Between motor and wheel of a toy robot this gear links the two steps of a 48 to 1 reduction, in module 0.3. It runs on a fixed 1 mm steel pin in a room with 4.3 mm radius round the pin. The room is 4.5 mm long at the height of the wheel's axle, and its draft narrows it evenly from both ends to 4.38 mm at 1.2 mm above the pin. Measured from the room's inner wall at the axle's height, an acetal gear of 24 teeth with profile shift −0.25 lies at 0.25 to 2.0 mm, 5.4 mm from the pin; a single-start acetal worm of 3 mm pitch diameter has its axis 3.35 mm from the wall, square to the pin and 5.1 mm from it. The wheel's clutch limits the torque on this gear to 4.5 mN m. There are two per toy, 400,000 a year, lightly greased.

With 48 to 1 in all and a 24-tooth gear at the output, I split the ratio into 24 at the worm and 2 at the spur pair: a 24-tooth worm wheel and a 12-tooth pinion, moulded as one piece. Both mates are acetal, so this gear is PA6.

Twelve teeth would be undercut at the root; a profile shift of +0.25 largely avoids that and matches the mate's −0.25, so the centres stay at 5.4 mm. The pinion is 2.2 mm wide and covers nearly all of the mate's width. At the torque limit its teeth carry 4.5 / 1.8 = 2.5 N.

The worm wheel is 1.7 mm wide, centred on the worm's axis. Its teeth are straight and leave the mould without turning, at the price of a small contact area on the worm.

A boss 2.4 mm across stands out 0.15 mm at each end and takes the gear's end thrust. At 4.2 mm overall, 4.38 − 4.2 = 0.18 mm of end play remains at the top of the bosses, where the room's draft leaves least.

The part in CadQuery (millimetres):

```python
"""Reduction gear. Pinion and worm wheel in one, with a thrust boss at each end.

z runs along the pin, away from the room's inner wall; z = 0 is the pinion's end face, 0.3 mm from that wall at the height of the wheel's axle when the gear is midway in its end play.
"""

import math
import cadquery as cq

MODULE, PRESSURE_ANGLE, BACKLASH, SHIFT = 0.3, 20, 0.05, 0.25
WORM_WHEEL_TEETH = 24
PINION_TEETH = 12
GEAR_PIN_D = 1
GEAR_PLAY = 0.15
PINION_W = 2.2
WORM_WHEEL_W = 1.7
GEAR_HUB = (2.4, 0.15)


def teeth(plane, count, shift=0):
    """An involute gear with a tooth on +y"""
    pitch_r, alpha = MODULE * count / 2, math.radians(PRESSURE_ANGLE)
    base_r, tip_r, root_r = pitch_r * math.cos(alpha), pitch_r + MODULE * (1 + shift), pitch_r - MODULE * (1.25 - shift)
    middle_r = (base_r + tip_r) / 2

    def involute(r):
        a = math.acos(min(base_r / r, 1))
        return math.tan(a) - a

    def half(r):
        return (MODULE * (math.pi / 2 + 2 * shift * math.tan(alpha)) - BACKLASH) / (2 * pitch_r) + involute(pitch_r) - involute(r)

    def at(k, r, way):
        angle = math.pi / 2 + 2 * math.pi * k / count + way * half(r)
        return r * math.cos(angle), r * math.sin(angle)

    gear = plane.moveTo(*at(0, base_r, -1))
    for k in range(count):
        gear = (
            gear.threePointArc(at(k, middle_r, -1), at(k, tip_r, -1))
            .lineTo(*at(k, tip_r, 1))
            .threePointArc(at(k, middle_r, 1), at(k, base_r, 1))
            .lineTo(*at(k, root_r, 1))
            .lineTo(*at(k + 1, root_r, -1))
            .lineTo(*at(k + 1, base_r, -1))
        )
    return gear.close()


pinion = teeth(cq.Workplane("XY"), PINION_TEETH, SHIFT).extrude(PINION_W)
worm_wheel = teeth(cq.Workplane("XY", origin=(0, 0, PINION_W)), WORM_WHEEL_TEETH).extrude(WORM_WHEEL_W)
hub = (
    cq.Workplane("XY", origin=(0, 0, -GEAR_HUB[1]))
    .circle(GEAR_HUB[0] / 2)
    .extrude(PINION_W + WORM_WHEEL_W + 2 * GEAR_HUB[1])
)

result = (
    pinion.union(worm_wheel)
    .union(hub)
    .faces("<Z")
    .workplane(origin=(0, 0, 0))
    .hole(GEAR_PIN_D + GEAR_PLAY)
)
```
